A solar tracker's drive bracket rocks 10 degrees each way on this piece, which sits on top of the post. Take the post's axis and this piece's underside as datum. Below is a steel swivel plug, 38 mm across with a 28 mm mouth, to which it is permanently joined; two 6 mm cables come up through that mouth. The bracket's legs stand outside it, 56 mm apart inside. M5 screws come inward through them at the pivot, 17 mm up on both sides, and at a lock point on the +y side, 14 mm from the pivot toward -x. A gearmotor 32 mm wide hangs between, its lowest point 11 mm up when level. A screwdriver must reach two M2 screws from below at x = -24, y = ±13 mm. The load is about 3 N m, outdoors; 3,000 a year.

A U of 2 mm DC01 sheet does this with one laser cut and two bends, and it welds to the steel plug. Powder coat follows the welding.

It is 55.2 mm wide outside. The 0.4 mm left on each side takes the paint and the scatter of the bends, and the screws pull it closed.

Two millimetres is too thin to hold an M5 thread, so each screw position is a 6.4 mm hole for a clinch nut pressed in from inside. The cheeks are 31 mm high and taper to 26 mm at the top, which still leaves over 4 mm of metal beside the lock nut's hole.

The floor is 64 mm long. Two 8 mm holes, 10 mm either side of the axis, pass the cables within the plug's mouth. Two 5 mm holes let the screwdriver through beside the post.

The part in CadQuery (millimetres):

```python
"""Head yoke."""

import cadquery as cq

TUBE_TOP = 199
PLUG_COLLAR = 4
YOKE_T = 2
YOKE_L = 64
YOKE_Z = TUBE_TOP + PLUG_COLLAR
CHEEK_SIDE = 6  # height of the cheek's upright ends
CHEEK_H = 31
CHEEK_TOP = 26
YOKE_HOLE = 8  # cable ways into the tube
YOKE_HOLE_X = 10
DRIVER_HOLE = 5  # under the pan board's screws
PIVOT_Z = 220
LOCK_R = 14  # lock screw in the far cheek
CLINCH_HOLE = 6.4  # for an M5 clinch nut
BEND_R = 2
PAN_INSIDE = 56  # between the legs
YOKE_W = PAN_INSIDE - 0.8  # room for four coats of powder and for the scatter of the bends
BOARD_HOLES = [(side * 13, -0.5) for side in (-1, 1)]
PAN_BOARD_X = -24.5


def yoke_channel():
    """The floor and both cheeks, bent up at full length."""
    inside = (
        cq.Workplane("XY", origin=(0, 0, YOKE_T))
        .box(YOKE_L, YOKE_W - 2 * YOKE_T, CHEEK_H, centered=(True, True, False))
        .edges("|X and <Z")
        .fillet(BEND_R)
    )
    return (
        cq.Workplane("XY")
        .box(YOKE_L, YOKE_W, CHEEK_H, centered=(True, True, False))
        .edges("|X and <Z")
        .fillet(BEND_R + YOKE_T)
        .cut(inside)
    )


def cheek_outline():
    """Heights count from the yoke's underside."""
    return (
        cq.Workplane("XZ", origin=(0, YOKE_W / 2, 0))
        .polyline([
            (-YOKE_L / 2, 0),
            (YOKE_L / 2, 0),
            (YOKE_L / 2, CHEEK_SIDE),
            (CHEEK_TOP / 2, CHEEK_H),
            (-CHEEK_TOP / 2, CHEEK_H),
            (-YOKE_L / 2, CHEEK_SIDE),
        ])
        .close()
        .extrude(YOKE_W)
        .edges("|Y").edges(">Z")
        .fillet(8)
        .edges("|Y").edges(">>Z[1]")
        .fillet(3)
    )


cable_ways = (
    cq.Workplane("XY")
    .rarray(2 * YOKE_HOLE_X, 1, 2, 1)
    .circle(YOKE_HOLE / 2)
    .extrude(YOKE_T)
)
# the pan board lies face down, with its x along -y
driver_holes = (
    cq.Workplane("XY")
    .pushPoints([(PAN_BOARD_X - y, -x) for x, y in BOARD_HOLES])
    .circle(DRIVER_HOLE / 2)
    .extrude(YOKE_T)
)
pivot_holes = (
    cq.Workplane("XZ", origin=(0, YOKE_W, 0))
    .center(0, PIVOT_Z - YOKE_Z)
    .circle(CLINCH_HOLE / 2)
    .extrude(2 * YOKE_W)
)
# only the far cheek takes the lock screw
lock_hole = (
    cq.Workplane("XZ", origin=(0, YOKE_W, 0))
    .center(-LOCK_R, PIVOT_Z - YOKE_Z)
    .circle(CLINCH_HOLE / 2)
    .extrude(YOKE_W)
)

result = (
    yoke_channel()
    .intersect(cheek_outline())
    .cut(cable_ways)
    .cut(driver_holes)
    .cut(pivot_holes)
    .cut(lock_hole)
)
```
